- At a robot's elbow, a 25 mm pin is fast in two side plates and turns in ball bearings in the upper arm. One of these parts sits on the pin at each side, between bearing and side plate.
- Datum: the joint's middle plane. The bearing's inner ring ends at 36 mm, level with the arm's own face; the side plate starts at 40 mm.
- Rings of 25 × 35 mm, 0.5 mm in all as planned, go next to the side plate to take up welding errors.
- Only the inner ring may be touched; its face reaches 33.6 mm diameter.
- Screws in the pin's ends squeeze the whole stack with up to about 15 kN.
- Outdoors. 40 a year.

The part passes the clamping force from the side plate to the inner ring, and keeps the plate off the turning arm. It carries no side load, since the pin does that.

The gap is 4 mm and the rings take 0.5, so the spacer is 3.5 mm thick. Its 33 mm outside stays within the inner ring's face; anything much larger would rub on the seal. The bore is 25.1 mm, which slides over the pin.

The squeeze is 15,000 N on the 290 mm² left between the chamfers, or 52 MPa, easy for C45. I turn it, bore it and part it off from bar in one clamping, which keeps the faces parallel. A small chamfer in the bore guides it over the pin. Bare C45 would rust outdoors. The planned finish, blackened and oiled, misses that need too, since it protects only until rain has washed the oil off. The spacer must be zinc-plated instead, 8 µm thick; that takes 0.016 mm of the bore's 0.1 mm of play.

CAD program (OpenSCAD, mm):

```openscad
// Elbow spacer. z = 0 is the face against the rings, 39.5 mm from the joint's middle plane; z runs inward, to the bearing.

$fn = 96;

EDGE = 0.5;
ELBOW_SPACER_T = 3.5;
ELBOW_SPACER_R = 16.5;
ELBOW_SPACER_BORE_R = 12.55;
RIM_EDGE = 0.3;

// A turned profile (r, z), with a chamfer at both upper corners.
profile = [
    [ELBOW_SPACER_BORE_R, 0],
    [ELBOW_SPACER_R, 0],
    [ELBOW_SPACER_R, ELBOW_SPACER_T - RIM_EDGE],
    [ELBOW_SPACER_R - RIM_EDGE, ELBOW_SPACER_T],
    [ELBOW_SPACER_BORE_R + EDGE, ELBOW_SPACER_T],
    [ELBOW_SPACER_BORE_R, ELBOW_SPACER_T - EDGE]
];

rotate_extrude()
    polygon(profile);
```
